Middle section of a small steering servo's case. It holds the motor and carries off its heat. Datum: centre of the underside, z up.

- Covers above and below: outline 40.5 x 21 mm, corners R1.3; their faces are 19.2 mm apart.
- Motor: 17.36 mm across, 18 long, axis at x = -10.5, standing from z = 0. Heat: 2.2 W lasting, 32 W for 2 s.
- Potentiometer: hangs from above at x = 9.5, 11 mm across, with ears to y = ±9.0.
- Gear deck: plate 18.8 mm wide and 1.2 thick, x = -19.15 to 18.65, with a gate stub on its +x end; top flush with the case, on pips that need a floor at z = 17.9.
- Gear pin: 1.99 mm, at x = -1.5; must stop at z = 17.9.
- Six through screws, 1.7 mm: x = -18.25, 3.2 and 18.25, y = ±8.5.
- Lead grommet: opening 5.7 wide, 3 high, at the bottom of the +x end; wall 1.3 mm.
- 20,000 a year; dust and damp.

Heat decides the material. Aluminium 6063 spreads the motor's 2.2 W over the whole outer wall, where a plastic would hold it in. The motor's round room, the bay beside it and the screw posts all run straight through, so the piece is sawn from an extrusion, then machined and anodised.

The motor's room is bored to 17.4 mm, 0.04 over the can, for close contact. The ring round it is 1.3 mm thick towards the bay. Its top lies under the gear pin at x = -1.5 and stops it. The bay is 18.4 mm wide, which clears the potentiometer's ears by 0.2 a side.

A rebate of 38.7 x 19.2 mm, 1.3 deep, leaves the deck 0.2 of float, with 0.7 at the +x end for the gate stub, and puts the floor at 17.9. The screws pass through 2 mm holes. The lead's notch is open at the bottom, so grommet and lead go in together from below. Chamfers of 0.3 lead in motor and deck.

CAD program (CadQuery, mm):

```python
"""Middle case."""

import cadquery as cq

MOULD_PLAY = 0.1
LEAD_IN = 0.3
CASE_L = 40.5
CASE_W = 21
CASE_R = 1.3
MIDDLE_H = 19.2
WALL = 1.3
ROOM_L, ROOM_W = CASE_L - 2 * WALL, CASE_W - 2 * WALL
SCREW_INSET, MID_SCREW_X = 2, 3.2
SCREW_X, SCREW_Y = CASE_L / 2 - SCREW_INSET, CASE_W / 2 - SCREW_INSET
SCREWS = [(x, side * SCREW_Y) for x in (-SCREW_X, MID_SCREW_X, SCREW_X) for side in (-1, 1)]
SCREW_CLEAR_D = 2


class Gear:
    """A spur gear with 20 degree involute teeth."""

    def __init__(self, module, teeth):
        self.module = module
        self.teeth = teeth

    @property
    def pitch_r(self):
        return self.module * self.teeth / 2


def stage(module, pinion, wheel):
    return Gear(module, pinion), Gear(module, wheel)


MOTOR_PINION, WHEEL_1 = stage(0.3, 10, 50)
PINION_3, OUTPUT = stage(0.5, 11, 33)
OUTPUT_X = 9.5
CENTRE_X = OUTPUT_X - OUTPUT.pitch_r - PINION_3.pitch_r
MOTOR_X = CENTRE_X - WHEEL_1.pitch_r - MOTOR_PINION.pitch_r
DECK_T = 1.2
REBATE_H = DECK_T + MOULD_PLAY
POST_D, DECK_LEDGE, REBATE_R, BAY_R = 4, 0.4, 1.1, 1
REBATE_L, REBATE_W = ROOM_L + 2 * DECK_LEDGE, ROOM_W + 2 * DECK_LEDGE
MOTOR_D = 17.4
NOTCH_W = 5.7
NOTCH_H = 3


def bay():
    """The extrusion's room for the potentiometer, beside the ring that holds the motor."""
    ring = cq.Workplane("XY").center(MOTOR_X, 0).circle(MOTOR_D / 2 + WALL).extrude(MIDDLE_H)
    posts = cq.Workplane("XY").pushPoints(SCREWS).circle(POST_D / 2).extrude(MIDDLE_H)
    return (
        cq.Workplane("XY")
        .box(ROOM_L / 2 - MOTOR_X, ROOM_W, MIDDLE_H, centered=(False, True, False))
        .translate((MOTOR_X, 0, 0))
        .cut(ring)
        .cut(posts)
        .edges("|Z")
        .fillet(BAY_R)
    )


rebate = (
    cq.Workplane("XY", origin=(0, 0, MIDDLE_H - REBATE_H))
    .rect(REBATE_L, REBATE_W)
    .extrude(REBATE_H)
    .edges("|Z")
    .fillet(REBATE_R)
)
rebate_rim = cq.selectors.BoxSelector(
    (-REBATE_L / 2 - 0.1, -REBATE_W / 2 - 0.1, MIDDLE_H - 0.1),
    (REBATE_L / 2 + 0.1, REBATE_W / 2 + 0.1, MIDDLE_H + 0.1),
)
notch = (
    cq.Workplane("XY")
    .box(4 * WALL, NOTCH_W, NOTCH_H, centered=(True, True, False))
    .translate((CASE_L / 2, 0, 0))
)

case = (
    cq.Workplane("XY")
    .rect(CASE_L, CASE_W)
    .extrude(MIDDLE_H)
    .edges("|Z")
    .fillet(CASE_R)
)
motor = cq.Workplane("XY").center(MOTOR_X, 0).circle(MOTOR_D / 2).extrude(MIDDLE_H)
case = case.cut(motor).faces("<Z").edges(cq.selectors.RadiusNthSelector(-1)).chamfer(LEAD_IN)

screw_holes = cq.Workplane("XY").pushPoints(SCREWS).circle(SCREW_CLEAR_D / 2).extrude(MIDDLE_H)
case = case.cut(bay()).cut(screw_holes).cut(rebate)
case = case.edges(rebate_rim).chamfer(LEAD_IN).cut(notch)

result = case
```
